Four parallel rods sort ions by mass in a gas analyser. Two of these rings, 52 mm apart, hold the rods in position and insulate them.

- The rods are 6.35 mm in diameter, at 0, 90, 180 and 270°. They must touch a circle of 2.78 mm radius on the axis.
- Each rod has a radial M2 thread, 3 mm deep, at each ring. Its screws are 4 mm long, heads 4 × 1.6 mm.
- On one ring, connecting straps 0.3 mm thick and 5 mm wide lie under the heads.
- Neighbouring rods carry up to 394 V of opposite sign.
- A steel tube of 26.9 mm bore surrounds the ring. Set screws at 45 and 135° press the ring against the bore. Screw heads must not project beyond the ring.
- Guide 1.6 mm leads, 11.5 mm off axis, at 30 and 60° in each quadrant, except 210°.
- High vacuum and 200 °C bakes.
- 2,000 rings a year.

The rods' spacing decides how well masses separate, so the ring must be stiff, insulating and accurate: alumina, pressed, machined before firing and then ground. Grinding is limited to the four rod seats and the outside, which share one centre and so keep the rods concentric with the ring's outside.

Each seat has the rod's own radius and wraps about 147° of it, so the rod cannot shift sideways. Between seats the bore opens to 15 mm, which leaves 5.5 mm of ceramic surface between rods of opposite sign.

M2 threads would chip in alumina. The screws pass through 2.2 mm holes into the rods and seat on flats 10.9 mm from the axis. With a strap beneath, a head reaches 12.8 mm, inside the ring's 13.4 mm radius, and 1.9 mm of thread enters the rod.

The ring is 6 mm thick, with 1.9 mm of ceramic on either side of each screw hole. Eight 1.9 mm holes guide the leads; with the spare one, the ring fits at any quarter turn.

The part in CadQuery (millimetres):

```python
"""Rod ring."""

from math import cos, radians, sin
import cadquery as cq

PIN_R = 11.5
PINS = {"RFA": 30, "RFB": 60, "TP": 120, "FOCUS": 150, "HV": 210, "FIL-": 240, "FIL+": 300, "ANODE": 330}
STACK_HOLE = 2.2
ROD_D = 6.35
FIELD_R = 2.78
RING_D = 26.8
RING_BORE = 15
RING_T = 6
RING_NOTCH_R = 10.9
RING_NOTCH_W = 6.5
RING_LEAD_HOLE = 1.9
ROD_R = FIELD_R + ROD_D / 2


def polar(r, angle):
    return r * cos(radians(angle)), r * sin(radians(angle))


def pins(*nets):
    return [polar(PIN_R, PINS[net]) for net in nets or PINS]


stock = 0

rods = (
    cq.Workplane("XY")
    .polarArray(ROD_R, 0, 360, 4)
    .circle(ROD_D / 2 - stock)
    .extrude(RING_T, both=True)
)
notches = (
    cq.Workplane("XY")
    .polarArray(RING_NOTCH_R + RING_T / 2, 0, 360, 4)
    .rect(RING_T, RING_NOTCH_W)
    .extrude(RING_T, both=True)
)
lead_holes = (
    cq.Workplane("XY")
    .pushPoints(pins())
    .circle(RING_LEAD_HOLE / 2)
    .extrude(RING_T, both=True)
)

ring = (
    cq.Workplane("XY")
    .circle(RING_D / 2 + stock)
    .circle(RING_BORE / 2)
    .extrude(RING_T / 2, both=True)
    .cut(rods)
    .cut(notches)
    .cut(lead_holes)
)
for plane in ("YZ", "XZ"):
    ring = ring.cut(cq.Workplane(plane).circle(STACK_HOLE / 2).extrude(RING_D, both=True))

result = ring
```
